- Gives two 12 mm motor cables something to be tied to beside a row of switch boxes.
- Datum: the lower of two M6 threads in an upright bracket. The other is 440 above it.
- The bracket is 6.35 thick. It ends 45 below the lower thread and 40 above the upper one.
- Cables need support to at least 150 below the lower thread.
- Box lugs stand 21 to one side of the threads' line.
- Load: a few kilograms of cable, and an occasional tug.
- Indoors, on a slowly moving machine; 12 a year.

This is a stiff strip and no more, so I saw it from 38.1 × 9.5 mm flat bar in S235 and drill two 6.6 mm holes. A folded sheet could do the work, but bar needs no bending and has no thin edge to cut the cables.

Its length is 640 mm. The top is level with the bracket's, and the foot runs 160 mm below the lower screw, where the cables leave the bracket. Half its width is 19 mm, which passes the box lugs by 2 mm.

Flat on the bracket, the post would fail beside the boxes: its upper 525 mm would lie against the plate, and a cable tie could only go round the 115 mm at the foot. So I put two M6 washers of 1.6 mm between post and bracket at each screw, which leave a gap of 3.2 mm for the ties. The screws are M6 × 20, for 9.5 + 3.2 + 6.35 = 19.1 mm. The foot hangs 160 mm below its lower support, and a tug of 200 N moves it by less than 2 mm.

The part in build123d (millimetres):

```python
"""Cable post. y points up, and the lower thread, the datum, is at x = 0, y = 2060; the post's back is z = 0."""

from build123d import *

CLEAR = {4: 4.5, 5: 5.5, 6: 6.6, 8: 9, 10: 11, 12: 13.5, 16: 17.5, 20: 22}
DOWN = (Align.CENTER, Align.CENTER, Align.MAX)
CUT = Mode.SUBTRACT
FACING = {"+z": ((1, 0, 0), (0, 0, 1)), "-z": ((1, 0, 0), (0, 0, -1)), "-y": ((1, 0, 0), (0, -1, 0)),
          "+y": ((-1, 0, 0), (0, 1, 0)), "+x": ((0, 1, 0), (1, 0, 0)), "-x": ((0, -1, 0), (-1, 0, 0))}


def on(way, x=0, y=0, z=0, turn=0):
    """A place whose own z points that way; on upright faces its own y points up."""
    return Location(Plane((x, y, z), *FACING[way])) * Rot(0, 0, turn)


def top(z):
    return on("+z", z=z)


def spots(face, points):
    return [face * Pos(x, y) for x, y in points]


CABLE_POST_Z = (1900, 2540)
CABLE_POST_SCREWS = (2060, 2500)  # M6 x 20, each with two washers behind the post, so that cable ties pass


def block(x0, x1, y0, y1, z0, z1, mode=Mode.ADD):
    with Locations((x0, y0, z0)):
        Box(x1 - x0, y1 - y0, z1 - z0, align=Align.MIN, mode=mode)


def drill(face, d, depth, points=((0, 0),)):
    with Locations(*spots(face, points)):
        Cylinder(d / 2, depth, align=DOWN, mode=CUT)


with BuildPart() as p:
    block(-19.05, 19.05, *CABLE_POST_Z, 0, 9.525)
    drill(top(9.525), CLEAR[6], 9.525, [(0, z) for z in CABLE_POST_SCREWS])

result = p.part
```
